Two fingers of a robot hand swing sideways through 180°, and each needs a gear on its pivot shaft. The shaft ends in a hollow seat of 7.53 mm diameter and 4 mm length, with a shoulder 0.5 mm below the hand's deck. The mating gear is bronze, with 32 teeth of module 0.5 and a 4 mm face; its axis is 20 mm away. The finger must turn 1.5 times slower than that gear and with up to 0.6 N m. The hand's wall is 16.5 mm from the shaft's axis. For 200 a year.

The ratio and the spacing fix the teeth: 32 × 1.5 = 48 of module 0.5, which gives (48 + 32) × 0.5 / 2 = 20 mm. The gear is 25 mm over the teeth and stays 4 mm from the wall.

Only half the rim is ever used. I still make it whole, because a blank turned from bar and hobbed all round is simpler than a sector. Stainless 303 needs no plating and runs well on bronze, where two like steels could gall.

At 0.6 N m the tooth force is 600 / 12 = 50 N. Over a 4 mm face that gives 50 / (4 × 0.5 × 0.4) = 63 MPa at the root, so no hardening is needed. The plain 7.5 mm bore presses onto the seat with 0.03 mm of interference. A key would cut into the hollow shaft's thin wall.

CAD program (build123d, mm):

```python
"""Spread gear."""

import math
from build123d import *

BACKLASH = 0.1  # off each tooth
HAND_MODULE = 0.5
SPREAD_TEETH = 48
GEAR_W = 4
SPREAD_SHAFT = 8
UP = (0, 0, 1)
ON_BASE = (Align.CENTER, Align.CENTER, Align.MIN)
HERE = Location()
CUT = Mode.SUBTRACT


def lifted(places, by):
    return [place * Pos(0, 0, by) for place in places]


def rod(d, start, end, places=(HERE,), mode=Mode.ADD):
    with Locations(*lifted(places, min(start, end))):
        Cylinder(d / 2, abs(end - start), align=ON_BASE, mode=mode)


def gear_outline(module, teeth, shift=0, tip_r=None):
    """Involute teeth of 20 degrees; a tooth points along +x. shift: of the profile, in mm."""
    pitch_r, pressure = module * teeth / 2, math.radians(20)
    base_r, root_r, tip_r = pitch_r * math.cos(pressure), pitch_r - 1.25 * module + shift, tip_r or pitch_r + module
    middle_r = (root_r + tip_r) / 2 if shift else pitch_r

    def flank(radius, tooth, side):
        roll = math.acos(min(base_r / radius, 1))
        half = (math.pi / 2 * module + 2 * shift * math.tan(pressure) - BACKLASH) / (2 * pitch_r) + math.tan(pressure) - pressure - math.tan(roll) + roll
        angle = 2 * math.pi * tooth / teeth + side * half
        return radius * math.cos(angle), radius * math.sin(angle)

    with BuildSketch() as outline:
        with BuildLine():
            edges = []
            for k in range(teeth):
                edges += [Edge.make_three_point_arc(*(flank(r, k, side) for r in (root_r, middle_r, tip_r))) for side in (-1, 1)]
                edges += [Edge.make_line(flank(tip_r, k, -1), flank(tip_r, k, 1)), Edge.make_line(flank(root_r, k, 1), flank(root_r, k + 1, -1))]
            add(edges)
        make_face()
    return outline.sketch


teeth = SPREAD_TEETH
bore = SPREAD_SHAFT - 0.5
width = GEAR_W

outline = gear_outline(HAND_MODULE, teeth)
with BuildPart() as gear:
    extrude(outline, width, dir=UP)
    rod(bore, 0, width, mode=CUT)

result = gear.part
```
